- The load-bearing keel of a prosthetic foot, worn inside a bought foam foot shell and a shoe. It must also let strain gauges read heel and forefoot load separately.
- Datum: the ankle axis. The shell's floor lies 70 mm below it.
- Shell: the room runs from 157 mm ahead to 63 mm behind, 56 mm wide at the ball and 36 at the heel. A lip 9 mm above its floor hooks over the heel end. Over the toes its roof comes down to 7 mm above the floor 108 mm ahead, and to 4 mm at the toe end.
- Ankle block: flat underside 35 mm below the axis, from 29 mm ahead to 39.5 behind. It has M6 threads 23 mm ahead, 10 mm to either side, and 6.6 mm holes for screws from above 33 mm behind, 6.5 mm to either side.
- Load: 1000 N upward, 114 mm ahead or 55 mm behind, at every step of an 85 kg wearer.
- Sweat possible.
- Five a year.

The two loads call for two beams from one root, each with a clear place for a gauge. Milled 7075-T6 gives the strength, and the side profile can be cut in one piece.

The toe beam thins from about 11 mm at its root, where it is 36 mm wide. The load acts 74 mm away there: 74,000 / 726 = 102 MPa. Toward the ball the beam widens to 56 mm as it gets thinner.

A slot frees the heel beam from the 10 mm deck that takes the rear screws. The beam is 8.6 mm thick at its root, 47 mm from the load, and sees 106 MPa. Both figures are below the roughly 150 MPa that 7075 stands for long life, but that still has to be tested. The 150 MPa hold for smooth, dry metal. Sweat would pit bare 7075, so the foot is anodised, which itself costs some fatigue strength: the feet to test are anodised ones.

The front screws come from below, through 17 mm of metal, and their heads lie in the raised arch. The heel end is 8 mm high, so it slips under the shell's lip. A 13 mm cross hole lightens the middle.

CAD program (build123d, mm):

```python
"""Foot. Forward is -y. The origin lies on the shell's floor, 70 mm below the ankle axis and 8 mm behind it."""

import math
from dataclasses import dataclass
from build123d import *

INNER = (1, 0, 0)
UP = (0, 0, 1)
DOWN = (0, 0, -1)
SIDES = (-1, 1)
PITCH = {2.5: 0.45, 3: 0.5, 4: 0.7, 5: 0.8, 6: 1}
CLEARANCE = {2.5: 2.9, 3: 3.4, 4: 4.5, 5: 5.5, 6: 6.6, 10: 10.5}
DRILL_POINT, REAM_STOCK, REAM_SHORT = 140, 0.1, 0.6


@dataclass
class Holes:
    """Like holes: each mouth with its direction, the drill or reamer, the depth at full size, tap and countersink."""
    mouths: list
    d: float
    depth: float
    tap: float = 0
    tap_depth: float = 0
    sink: float = 0
    reamed: bool = False
    flat: bool = False


def toward(way, places):
    return [(place, way) for place in places]


def tapped(mouths, size, screw_depth):
    pitch = PITCH[size]
    return Holes(mouths, round(size - pitch, 2), screw_depth + 4 * pitch, size, screw_depth + 2 * pitch)


CORNER_R, BLEND_R = 4.2, 7.5
BASE_BACK = 39.5
TOE_SCREWS, HEEL_SCREWS = [(s * 10, -23) for s in SIDES], [(s * 6.5, 33) for s in SIDES]
FOOT_BACK = 8  # the foot is drawn from a point this far behind the ankle axis
FOOT_H, HEEL_Y, TOE_Y, FOOT_W, HEEL_W, ARCH_T, DECK_T = 35, 55, -165, 56, 36, 17, 10
DECK_END = BASE_BACK - FOOT_BACK
HEEL_RIDGE = 47
HEEL_BEAM, TOE_BEAM = [(0, 16.4), (HEEL_Y, 8)], [(-48, 27.5), (-116, 6), (TOE_Y, 4)]  # their tops from the root: y and height
SLOT_NOSE = [HEEL_BEAM[0], (0, FOOT_H - DECK_T)]
FOOT_UNDERSIDE = [(-138, 0), (-112, 0), (-40, FOOT_H - ARCH_T), (-22, FOOT_H - ARCH_T), (-5, 8.5), (40, 2), (HEEL_RIDGE - 3, 0), (HEEL_RIDGE + 3, 0)]
FOOT_FLARE, TIP_LIFT, INSTEP, ARCH_HOLE, ARCH_HOLE_D = (-70, -125), 2, (-40, FOOT_H), (-12, 25), 13
FOOT_HOLES = {
    "toe screws": Holes(toward(UP, [(x, y - FOOT_BACK, FOOT_H - ARCH_T) for x, y in TOE_SCREWS]), CLEARANCE[6], ARCH_T + 0.5),
    "heel screws": tapped(toward(DOWN, [(x, y - FOOT_BACK, FOOT_H) for x, y in HEEL_SCREWS]), 6, DECK_T),
    "lightening": Holes([((-FOOT_W / 2, *ARCH_HOLE), INNER)], ARCH_HOLE_D, FOOT_W + 0.5),
}


def half_section(points):
    """A sketch of (radius, z) points, to be revolved about z."""
    with BuildSketch(Plane.XZ) as section:
        Polygon(*points, align=None)
    return section.sketch


def drill(*groups):
    """Cuts groups of holes in the part that is being built."""
    for holes in groups:
        r, mouth = holes.d / 2, (holes.tap or holes.d) / 2
        wall = [(holes.sink / 2, 0), (mouth, holes.sink / 2 - mouth)] if holes.sink else [(mouth, 0)]
        if holes.tap:
            wall += [(mouth, holes.tap_depth), (r, holes.tap_depth)]
        wall.append((r, holes.depth))
        if holes.reamed and not holes.flat:
            wall += [(r - REAM_STOCK, holes.depth), (r - REAM_STOCK, holes.depth + REAM_SHORT)]
        point = 0 if holes.flat else wall[-1][0] / math.tan(math.radians(DRILL_POINT / 2))
        tool = revolve(half_section([(0, 0), *wall, (0, wall[-1][1] + point)]), Axis.Z, mode=Mode.PRIVATE)
        with Locations(*[Plane(place, z_dir=way).location for place, way in holes.mouths]):
            add(tool, mode=Mode.SUBTRACT)


def corners(sketch, points):
    return [min(sketch.vertices(), key=lambda v: (Vector(v) - Vector(p)).length) for p in points]


def mirrored(half):
    return half + [(-x, y) for x, y in reversed(half)]


def foot_plan():
    with BuildSketch() as plan:
        Polygon(*mirrored([(FOOT_W / 2, TOE_Y), (FOOT_W / 2, FOOT_FLARE[1]), (HEEL_W / 2, FOOT_FLARE[0]), (HEEL_W / 2, HEEL_Y)]), align=None)
        fillet(plan.vertices(), 14)
    return plan.sketch


with BuildPart() as foot:
    with BuildSketch(Plane.YZ) as side:
        Polygon((HEEL_Y, TIP_LIFT), HEEL_BEAM[1], *SLOT_NOSE, (DECK_END, FOOT_H - DECK_T), (DECK_END, FOOT_H), INSTEP, *TOE_BEAM, (TOE_Y, TIP_LIFT), *FOOT_UNDERSIDE, align=None)
        fillet(corners(side, [INSTEP, *TOE_BEAM[:2], *FOOT_UNDERSIDE]), BLEND_R)
        fillet(corners(side, SLOT_NOSE), CORNER_R)
    extrude(amount=FOOT_W, both=True)
    extrude(foot_plan(), amount=FOOT_H, mode=Mode.INTERSECT)
    drill(*FOOT_HOLES.values())

result = foot.part
```
